A micro servo is closed from below by this cover, which also shuts in its motor and circuit board. Sizes are in mm from the middle of the servo's underside, x toward the motor, z up.
- The case above meets it at z=1.7: outline 26×11.5, inside 23.9×9.4, with 2.6 cut across the inner corners.
- Four 1×10 screws enter at (±11.4, ±4.15). Their heads, 1.8×0.5, must not stand proud. Their holes in the housing above begin at z=6.7 and end at 11.35.
- Motor at x=6.7: 10 across, flats 8 apart, rear face at z=1.2; its rear bearing, 2 across, ends at z=0.7.
- Board: 9.1 wide, x=-11.7 to 1.5, underside at z=2.2. It must not drop.
- Lead: three 1.15 cores, 1.2 apart, centred at z=1.63, leave through the -x wall.
- It must keep out dust and survive a 1 m drop. 200,000 are needed a year.

This is a shallow tray, so I spend the effort on what its inside holds. It is moulded in polycarbonate for the drop, with a floor of 1.05.

The motor's rear bearing ends lower than that floor, so it gets a well down to z=0.6, which leaves it 0.1 free. Along each long side a lip 0.5 thick rises to z=2.05. The lip does three jobs: it centres the cover in the case with 0.1 a side, it covers the joint by 0.35 against dust, and it backs the board's edge from 0.15 below. Where the motor stands, the lips are trimmed to clear its flats by 0.2.

The screw heads seat at z=0.65, which sinks them 0.15 and leaves 1.05 of plastic under each. The tips then end at 10.65, with 0.7 to spare in their holes. The lower part of the lead's notch is cut in the end wall, so the wires are laid in and not threaded through.

The part in CadQuery (millimetres):

```python
"""Bottom cover."""

import math
import cadquery as cq

FIT = 0.1
SLACK = 0.15
ENTRY = 0.3
CASE_L, CASE_W, CASE_R = 26, 11.5, 0.6
WALL, DRAFT, LEAD_IN = 1.05, 0.5, 0.2
LOW_SEAM = 1.7
EDGE_R = 0.35
ROOT_R = 0.25
SKIRT_IN_L, SKIRT_IN_W = CASE_L - 2 * WALL, CASE_W - 2 * WALL
SCREW_X, SCREW_Y = 11.4, 4.15
GUSSET = 2.6  # along each wall, across the inside corners
LIP_L, LIP_T, LIP_TOP = 18.4, 0.5, 2.05
RIB_T = 1.1
FLOOR_RIB_X = 3.7
FLOOR_RIB_Y = 3.2
CASE_SCREW_CLEAR = 1.2
CASE_SEAT_D = 2
CASE_SEAT_Z = 0.65
STAGE_CENTRES = [4, 5, 5.2, 5.2, 5.2]
OUTPUT_X = -7.5
LONG_PIN_X = OUTPUT_X + STAGE_CENTRES[4]
SHORT_PIN_X = LONG_PIN_X + STAGE_CENTRES[1]
MOTOR_X = SHORT_PIN_X + STAGE_CENTRES[0]
MOTOR_D = 10
MOTOR_FLATS = 8
TAIL_D = 2
TAIL_L = 0.5
MOTOR_Z = WALL + SLACK - TAIL_L
BOARD_Z = LIP_TOP + SLACK
WIRE_D, WIRE_PITCH = 1.15, 1.2
LEAD_Z, PINCH, BEAD_R = BOARD_Z - WIRE_D / 2, 0.25, 0.35
SCREWS_AT = [(i * SCREW_X, j * SCREW_Y) for i in (-1, 1) for j in (-1, 1)]


def draft_inset(z):
    """How far the drafted walls have come in at z, below the seam."""
    return (LOW_SEAM - z) * math.tan(math.radians(DRAFT))


def flatted_outline(d, flats):
    return cq.Sketch().circle(d / 2).rect(2 * d, flats, mode="i")


def case_outline(z):
    inset = draft_inset(z)
    return (
        cq.Sketch()
        .rect(CASE_L - 2 * inset, CASE_W - 2 * inset)
        .vertices()
        .fillet(CASE_R - inset)
        .reset()
        .moved(cq.Location(cq.Vector(0, 0, z)))
    )


def inner_outline(length, width, z):
    """The inside of a case part, with a gusset across each corner for the screws."""
    inset = draft_inset(z)
    return (
        cq.Sketch()
        .rect(length - 2 * inset, width - 2 * inset)
        .vertices()
        .chamfer(GUSSET - (2 - math.sqrt(2)) * inset)
        .reset()
        .moved(cq.Location(cq.Vector(0, 0, z)))
    )


def lead_notch():
    """The way out for the three wires, cut across the lower seam; a bead in its roof squeezes them by a fifth, as strain relief."""
    bead = (
        cq.Workplane("XZ", origin=(WALL / 2 - CASE_L / 2, 0, LEAD_Z + WIRE_D / 2 + BEAD_R - PINCH))
        .circle(BEAD_R)
        .extrude(CASE_W / 2, both=True)
    )
    return (
        cq.Workplane("YZ", origin=(-CASE_L / 2 - WALL, 0, LEAD_Z))
        .rect(3 * WIRE_PITCH, WIRE_D)
        .extrude(2.5 * WALL)
        .edges("|X")
        .fillet(LEAD_IN)
        .cut(bead)
    )


def bottom_cover_room():
    room = (
        cq.Workplane("XY")
        .placeSketch(
            inner_outline(SKIRT_IN_L, SKIRT_IN_W, WALL),
            inner_outline(SKIRT_IN_L, SKIRT_IN_W, LOW_SEAM),
        )
        .loft(ruled=True)
        .faces("<Z")
        .edges()
        .fillet(ROOT_R)
    )
    # Well for the motor's rear bearing
    well_depth = WALL - MOTOR_Z + FIT
    well = cq.Solid.makeCone(
        TAIL_D / 2 + FIT,
        TAIL_D / 2 + FIT + ENTRY,
        well_depth,
        pnt=cq.Vector(MOTOR_X, 0, WALL - well_depth),
    )
    return room.union(cq.Workplane(obj=well))


lip_y = SKIRT_IN_W / 2 - FIT
cover = (
    cq.Workplane("XY")
    .placeSketch(case_outline(0), case_outline(LOW_SEAM))
    .loft(ruled=True)
    .faces("<Z")
    .edges()
    .fillet(EDGE_R)
    .cut(bottom_cover_room())
)

# Lips that locate it in the middle case and back the board; ribs that steady board and motor
motor_space = (
    cq.Workplane("XY", origin=(MOTOR_X, 0, WALL))
    .placeSketch(flatted_outline(MOTOR_D + 2 * LEAD_IN, MOTOR_FLATS + 2 * LEAD_IN))
    .extrude(LIP_TOP)
)
lips = (
    cq.Workplane("XY", origin=(0, 0, WALL))
    .rarray(1, 2 * lip_y - LIP_T, 1, 2)
    .rect(LIP_L, LIP_T)
    .extrude(LIP_TOP - WALL)
    .rarray(2 * FLOOR_RIB_X, lip_y + FLOOR_RIB_Y, 2, 2)
    .rect(RIB_T, lip_y - FLOOR_RIB_Y)
    .extrude(LIP_TOP - WALL)
    .faces(">Z")
    .edges(">Y or <Y")
    .chamfer(LEAD_IN / 2)
)
lip_roots = (
    cq.Workplane("XY", origin=(0, 0, WALL))
    .rarray(1, 2 * lip_y, 1, 2)
    .rect(LIP_L, LIP_T)
    .extrude(LOW_SEAM - WALL)
)
cover = cover.union(lips.union(lip_roots).cut(motor_space))

cover = (
    cover.faces("<Z")
    .workplane(origin=(0, 0, 0))
    .pushPoints(SCREWS_AT)
    .cboreHole(CASE_SCREW_CLEAR, CASE_SEAT_D, CASE_SEAT_Z, LOW_SEAM)
    .cut(lead_notch())
)

result = cover
```
